Two parallel guide shafts carry a cross beam in front of a sewing machine's pillar, and a yoke behind the pillar drives them back and forth.

Each shaft runs in two linear ball bushes for 20 mm shafting. Its rear end stands against the yoke's flat front face, our datum. The beam's back is 390 mm ahead of that, with a round recess 20 mm across and 3 mm deep for the shaft's front end. On the shaft's axis the recess has an M6 thread in its floor, and the yoke a 6.6 mm hole. Beam and yoke are aluminium.

At full reach the beam is 245 mm ahead of the front bush. Reckon with 40 N of weight there on each shaft, and accelerations of 68 m/s² along it at every stitch. Every gram saved helps the feed. We need 600 shafts a year, for a linty room.

The bushes ask for a hard, ground 20 mm surface, and the feed asks for little mass. Hollow hardened shafting gives both from stock: it is only cut, faced and chamfered 1 mm at the ends.

With a 14 mm bore the shaft weighs 0.49 kg, where a solid one weighs 0.97 kg. At 68 m/s² that saves 32 N of feed force on each shaft. The bore costs only a quarter of the stiffness: 40 N at 245 mm bends the shaft by about 0.16 mm, taking the front bush as fixed.

The bore also solves the fastening. An M6 rod runs through it from the beam's thread to a nut behind the yoke, and draws both against the shaft's ends, so the hard steel needs no thread. Inside its chamfer, the ring at each end has 100 mm². A 5,000 N pull presses it on the aluminium with 50 MPa.

The length is 393 mm: 390 mm plus the 3 mm recess.

The model, in CadQuery:

```python
"""Y shaft."""

import cadquery as cq

PILLAR_Y = (508, 680)
Y_RANGE = (-110, 94)
BEAM_Y = (383, 407)
Y_SHAFT_D = 20
Y_SPIGOT = 3
Y_SHAFT_BORE = 14
BUFFER_H = 7
YOKE_Y = PILLAR_Y[1] + BUFFER_H - Y_RANGE[0]

Y_SHAFT_L = YOKE_Y - BEAM_Y[1] + Y_SPIGOT

result = (
    cq.Workplane("XY")
    .circle(Y_SHAFT_D / 2)
    .extrude(Y_SHAFT_L)
    .faces("<Z or >Z")
    .edges()
    .chamfer(1)
    .faces(">Z")
    .workplane()
    .hole(Y_SHAFT_BORE)
)
```
